- This housing closes the rear of a vacuum pump. It holds 4 litres of oil at up to 80 °C, collects exhaust gas at up to 0.35 bar and gives heat to air blown along its sides.
- Datum, mm: x from the joint with the support, y from the shaft, z from the floor.
- Support: M8 screws enter at y ±121, z 52 and 280. O-ring line 225 wide, z 37.5 to 296.
- Pump module inside: to x 278, y ±107, z 52 to 291.
- Hood over the first 139 mm: inner faces at y ±131 and z 312, with a corner radius of 10; M6 at x 120, z 54 and 291.
- Exhaust fitting, facing up: M36 × 1.5 at x 201, y 0.
- M16 plugs; sight glass 115 × 24 × 5, showing z 100 to 184, kept in by a frame 155 × 35 with two M5 screws 132 apart.
- Filling from above; drain and glass on the end. The sides can't be reached.
- Rails below: up to z 28, beyond y ±72.
- At most 12 kg; 1,000 a year.

With 7 mm walls, the walls alone come to 2.7 million mm³. That is 19 kg in iron and 7.3 kg in aluminium, so the 12 kg limit calls for aluminium. I cast A356 in a gravity die whose halves draw sideways, out of the fin grooves.

Each side has nine grooves, 15 mm deep. They narrow from at least 17.5 to 12 mm, which gives the die at least 10° of draft. Above the fins the side wall would be 22 mm thick, so it is hollowed to 7 mm and left solid only round the screws.

Gas pressure pushes the case off its joint with 225 × 258.5 × 0.035 = 2,040 N, or 510 N on each M8 screw.

The inside floor is at z 41. The drain is at z 24, in a boss with a small sump, so the oil runs down to it. The 7 mm roof is too thin for the exhaust fitting's thread, and a boss makes it 16 mm there. The glass sits in a thickened part of the end wall.

The model, in CadQuery:

```python
"""Oil case. Here x is 144 more than in the brief: the joint with the support is at x 144. y and z are the brief's."""

import math
import cadquery as cq

HALF_W, BOTTOM, TOP, CASE_END, CORNER = 131, 34, 311, 436, 9
SUPPORT_L = 144
HOOD_SCREWS = [(x, z) for x in (26, 264) for z in (54, 291)]
WALL, FIN_ROOT, FIN_PITCH, GROOVES, GROOVE_Z = 7, 116, 20.5, 9, 75
GROOVE_MOUTH, GROOVE_ROOT, BAND_Z = 17.5, 12, 256
EXHAUST_X = 345
FILL_X, FILL_Y, DRAIN_Z, DRAIN_R, KEEL_L = 403, (50, 92), 24, 14, 70
SIGHT_Y, SIGHT_Z, SIGHT_PITCH = -95, 142, 132
FRAME_W = 35
FRAME_H = 155
WINDOW_W = 17
WINDOW_H = 108
GLASS_W, GLASS_H, GLASS_T = 24, 115, 5  # sealed round its edge, so the frame only keeps it in
PORT_THREAD = 36
INLET_FACE = 303
CORD_GROOVE = 4
CORD_DEPTH = 2.3
RING_SUNK = 1.9
CASE_SCREWS = [(y, z) for y in (-121, 121) for z in (52, 280)]
INSIDE = FIN_ROOT - WALL
CASE_RING_Z = (BOTTOM + WALL / 2, INLET_FACE - WALL)  # lowest and highest z of the O-ring line; it passes under the inlet flange's seat in the support, at INLET_FACE
GLASS_SUNK = GLASS_T + 0.2
POINT, LARGEST_DRILL = math.tan(math.radians(20)), 25  # slope of a drill's point; larger drills are flat
WAYS = {"+X": (1, 0, 0), "-X": (-1, 0, 0), "+Y": (0, 1, 0), "-Y": (0, -1, 0), "-Z": (0, 0, -1)}


def drill(body, table):
    """Each row is a name, places, way, diameter, depth, how (drill or flat, a milled recess), pitch and thread length.
    A pitch means tapped."""
    for name, places, way, d, depth, how, pitch, thread in table:
        core = round(d - pitch + 0.01, 1)
        direction = cq.Vector(*WAYS[way])
        for place in places:
            start = cq.Vector(*place)
            body = body.cut(cq.Solid.makeCylinder(core / 2, depth, start, direction))
            if pitch:
                body = body.cut(cq.Solid.makeCylinder(d / 2, thread, start, direction))
            if how == "drill" and core <= LARGEST_DRILL:
                tip = cq.Solid.makeCone(core / 2, 0, core / 2 * POINT, start + direction * depth, direction)
                body = body.cut(tip)
    return body


def mill_pockets(body, pockets):
    """Each is a name, a plane, the length and width of a slot and its depth under that plane."""
    for name, plane, length, width, depth in pockets:
        body = body.cut(cq.Workplane(plane).slot2D(length, width).extrude(-depth))
    return body


FILLS, DRAIN, EXHAUST = [(FILL_X, y, TOP) for y in FILL_Y], [(CASE_END, 0, DRAIN_Z)], [(EXHAUST_X, 0, TOP)]
SIGHT_SCREWS = [(CASE_END, SIGHT_Y, SIGHT_Z + side * SIGHT_PITCH / 2) for side in (-1, 1)]
PLUG_SUNK = 4
CASE_HOLES = [
    ("port seal", EXHAUST, "-Z", 42, RING_SUNK, "flat", 0, 0),
    ("exhaust port", EXHAUST, "-Z", PORT_THREAD, 22, "drill", 1.5, 19),
    ("fill seats", FILLS, "-Z", 22, PLUG_SUNK, "flat", 0, 0),
    ("fill plugs", FILLS, "-Z", 16, 25, "drill", 1.5, 22),
    ("drain seat", DRAIN, "-X", 22, PLUG_SUNK, "flat", 0, 0),
    ("drain plug", DRAIN, "-X", 16, 28, "drill", 1.5, 18),
    ("sight screws", SIGHT_SCREWS, "-X", 5, 9, "drill", 0.8, 7.5),
    ("case screws", [(SUPPORT_L, y, z) for y, z in CASE_SCREWS], "+X", 8, 24, "drill", 1.25, 20),
    ("hood screws", [(x, -HALF_W, z) for x, z in HOOD_SCREWS[2:]], "+Y", 6, 16, "drill", 1, 13),
    ("hood screws", [(x, HALF_W, z) for x, z in HOOD_SCREWS[2:]], "-Y", 6, 16, "drill", 1, 13),
]
SIGHT = cq.Plane(origin=(CASE_END, SIGHT_Y, SIGHT_Z), xDir=(0, 0, 1), normal=(1, 0, 0))
SIGHT_POCKETS = [
    ("ring seat", SIGHT, GLASS_H + 2 * CORD_DEPTH, GLASS_W + 2 * CORD_DEPTH, CORD_GROOVE - 0.2),
    ("glass seat", SIGHT, GLASS_H + 0.4, GLASS_W + 0.4, GLASS_SUNK),
    ("window", SIGHT, WINDOW_H, WINDOW_W, 2 * WALL),
]


def case_outside():
    """The finned block. The die's halves draw sideways, so the underside falls 3 mm toward the middle; the inside floor is level."""
    points = [(0, BOTTOM - 3), (HALF_W, BOTTOM)]
    for k in range(GROOVES):
        z = GROOVE_Z + k * FIN_PITCH
        lip = BAND_Z if k == GROOVES - 1 else z + GROOVE_MOUTH / 2
        points += [(HALF_W, z - GROOVE_MOUTH / 2), (FIN_ROOT, z - GROOVE_ROOT / 2),
                   (FIN_ROOT, z + GROOVE_ROOT / 2), (HALF_W, lip)]
    points += [(HALF_W, TOP), (0, TOP), (0, BOTTOM - 3)]
    section = (
        cq.Sketch()
        .polygon(points)
        .vertices(cq.selectors.NearestToPointSelector((HALF_W, TOP, 0))).fillet(CORNER).reset()
        .vertices(cq.selectors.NearestToPointSelector((HALF_W, BOTTOM, 0))).fillet(4).reset()
        .vertices(cq.selectors.BoxSelector((FIN_ROOT - 1, BOTTOM, -1), (FIN_ROOT + 1, BAND_Z, 1))).fillet(4).reset()
        .vertices(cq.selectors.BoxSelector((HALF_W - 1, BOTTOM + 20, -1), (HALF_W + 1, BAND_Z + 1, 1))).fillet(1.5).reset()
    )
    body = (
        cq.Workplane("YZ", origin=(SUPPORT_L, 0, 0))
        .placeSketch(section)
        .extrude(CASE_END - SUPPORT_L)
        .mirror("XZ", union=True)
    )

    # the drain boss
    blend, shoulder = 6, BOTTOM - 2
    rise = shoulder - blend - DRAIN_Z
    reach = math.sqrt((DRAIN_R + blend) ** 2 - rise ** 2)
    share = DRAIN_R / (DRAIN_R + blend)
    touch_y, touch_z = share * reach, DRAIN_Z + share * rise
    keel = (
        cq.Workplane("YZ", origin=(CASE_END, 0, 0))
        .moveTo(-2 * DRAIN_R, shoulder + 10)
        .lineTo(2 * DRAIN_R, shoulder + 10)
        .lineTo(2 * DRAIN_R, shoulder)
        .lineTo(reach, shoulder)
        .tangentArcPoint((touch_y, touch_z), relative=False)
        .tangentArcPoint((-touch_y, touch_z), relative=False)
        .tangentArcPoint((-reach, shoulder), relative=False)
        .lineTo(-2 * DRAIN_R, shoulder)
        .close()
        .extrude(-KEEL_L)
        .intersect(cq.Workplane("XY", origin=(CASE_END, 0, 0)).circle(KEEL_L - 1).extrude(TOP))
    )
    return body.union(keel)


def rounded_block(start, stop, z, width, height, corner):
    return (
        cq.Workplane("YZ", origin=(start, 0, z))
        .rect(width, height)
        .extrude(stop - start)
        .edges("|X")
        .fillet(corner)
    )


def case_inside():
    end, roof, rib = CASE_END - WALL, TOP - WALL, HOOD_SCREWS[2][0]
    room = (
        rounded_block(SUPPORT_L + WALL, end, (TOP + BOTTOM) / 2, 2 * INSIDE, TOP - BOTTOM - 2 * WALL, 10)
        .faces(">X")
        .edges()
        .fillet(3)
    )
    # the mouth, under a lip for the O-ring
    mouth_h = CASE_RING_Z[1] - CASE_RING_Z[0] - WALL
    room = room.union(rounded_block(SUPPORT_L, SUPPORT_L + WALL, sum(CASE_RING_Z) / 2, 2 * INSIDE, mouth_h, 10))
    for start, stop in (SUPPORT_L + 30, rib - 9), (rib + 9, end):
        room = room.union(
            rounded_block(start, stop, (roof + BAND_Z + 4) / 2, 2 * (HALF_W - WALL), roof - BAND_Z - 4, 6)
        )
    room = room.cut(cq.Workplane("XY", origin=(0, 0, TOP)).center(EXHAUST_X, 0).circle(28).extrude(-16))
    room = room.cut(
        cq.Workplane("XY", origin=(0, 0, TOP)).pushPoints([(FILL_X, y) for y in FILL_Y]).circle(15).extrude(-18)
    )
    room = room.cut(cq.Workplane(SIGHT).rect(FRAME_H, FRAME_W + 4).extrude(-12))
    # the sump
    sump_top = BOTTOM + WALL
    sump = (
        cq.Workplane("YZ", origin=(CASE_END - 24, 0, (DRAIN_Z + sump_top) / 2))
        .slot2D(sump_top - DRAIN_Z + 16, 16, 90)
        .extrude(-32)
    )
    return room.union(sump)


case = case_outside().cut(case_inside())
case = drill(case, CASE_HOLES)
case = mill_pockets(case, SIGHT_POCKETS)

result = case
```
